A small slide's stepper motor needs an upright support that also stops the carriage. Positions are from the screw's axis and the motor's mounting face.
- Motor: 28 mm square, 0.13 kg, overhung. Its pilot is 21.98 mm across and 2 mm high. It has four M2.5 threads on a 23 mm square, for cap screws with heads 4.5 mm across and 2.5 mm high.
- Base: 30 mm wide, its floor 15 mm below the axis. A central keyway in it is 3 mm wide and 2 mm deep. Two M2.5 screws rise 5.7 mm above the floor, 7 mm either side of centre and 2.9 mm from the motor's face.
- Carriage: must be stopped 5 mm from the motor's face, with up to 35 N, and touch nothing but the support itself.
- The 6 mm screw passes through.
- The motor's axis must lie over the keyway's centreline.
- Quantity: 1,500 a year.

The part sets the motor's axis over the keyway, so the 22 mm pilot seat, the foot and the tongue are cut in one set-up. It is milled from 6061 flat bar and anodised.

The tongue is 2.96 mm wide, a nominal 0.02 mm clear on each side, and 1.8 mm deep, so the foot carries the plate and not the tongue's end. A round relief of 1.3 mm radius on each side of it clears the inner corners and lets the foot sit flat.

The plate is 5 mm thick because its far face is the stop. The motor screws' heads lie on that side, in counterbores 2.7 mm deep, so they stay 0.2 mm below the face. That leaves 2.3 mm of metal under each head.

At 30 mm wide, the plate keeps 4 mm beside the pilot seat. The foot's M2.5 threads run right through to the seat, which avoids blind tapping.

The part in CadQuery (millimetres):

```python
"""Motor plate. z = 0 is the motor's side."""

import cadquery as cq

WIDTH = 30
AXIS_Z = 20
LEAD_IN = 0.3
M2_5 = (2.5, 0.45, 2.7, 4.5, 2.5, 2)
M2_5_CBORE_D, M2_5_CBORE_H = 4.8, 2.7  # for the motor's cap screws
FLOOR = 5
KEYWAY_W = 3
PLATE_T = 5
MOTOR_PLATE_TOP, MOTOR_PLATE_R = 34.5, 2.5
TONGUE_W, TONGUE_H, TONGUE_RELIEF_R = KEYWAY_W - 0.04, 1.8, 1.3  # sets the plate's bore over the keyway
FOOT_X = 7
FOOT_END = 2.9
MOTOR_HOLES = 23
PILOT_SEAT_D = 22


def pattern(x, y):
    return [(i * x, j * y) for i, j in ((1, 1), (-1, 1), (-1, -1), (1, -1))]


MOTOR_CORNERS = pattern(MOTOR_HOLES / 2, MOTOR_HOLES / 2)


def plate_outline(top):
    """About the screw's axis, with the tongue under the foot and a relief for the cutter on each side of it."""
    foot = FLOOR - AXIS_Z
    tip = foot - TONGUE_H
    side = TONGUE_W / 2
    relief = side + TONGUE_RELIEF_R
    return (
        cq.Workplane("XY")
        .moveTo(-WIDTH / 2, top - AXIS_Z)
        .lineTo(-WIDTH / 2, foot)
        .lineTo(-relief - TONGUE_RELIEF_R, foot)
        .threePointArc((-relief, foot + TONGUE_RELIEF_R), (-side, foot))
        .lineTo(-side, tip + LEAD_IN)
        .lineTo(-side + LEAD_IN, tip)
        .lineTo(side - LEAD_IN, tip)
        .lineTo(side, tip + LEAD_IN)
        .lineTo(side, foot)
        .threePointArc((relief, foot + TONGUE_RELIEF_R), (relief + TONGUE_RELIEF_R, foot))
        .lineTo(WIDTH / 2, foot)
        .lineTo(WIDTH / 2, top - AXIS_Z)
        .close()
    )


plate = plate_outline(MOTOR_PLATE_TOP).extrude(PLATE_T)
plate = plate.edges("|Z and >Y").fillet(MOTOR_PLATE_R)
plate = plate.cut(cq.Workplane("XY").circle(PILOT_SEAT_D / 2).extrude(PLATE_T))  # NEMA 11 pilot
plate = plate.faces("<Z").edges("%CIRCLE").edges(cq.selectors.RadiusNthSelector(-1)).chamfer(LEAD_IN)
plate = (
    plate.faces(">Z")
    .workplane(origin=(0, 0, PLATE_T))
    .pushPoints(MOTOR_CORNERS)
    .cboreHole(M2_5[2], M2_5_CBORE_D, M2_5_CBORE_H)
)

# tapped from the foot through to the bore
taps = (
    cq.Workplane("XZ")
    .pushPoints([(-FOOT_X, FOOT_END), (FOOT_X, FOOT_END)])
    .circle(M2_5[0] / 2)
    .extrude(AXIS_Z - FLOOR)
)

result = plate.cut(taps)
```
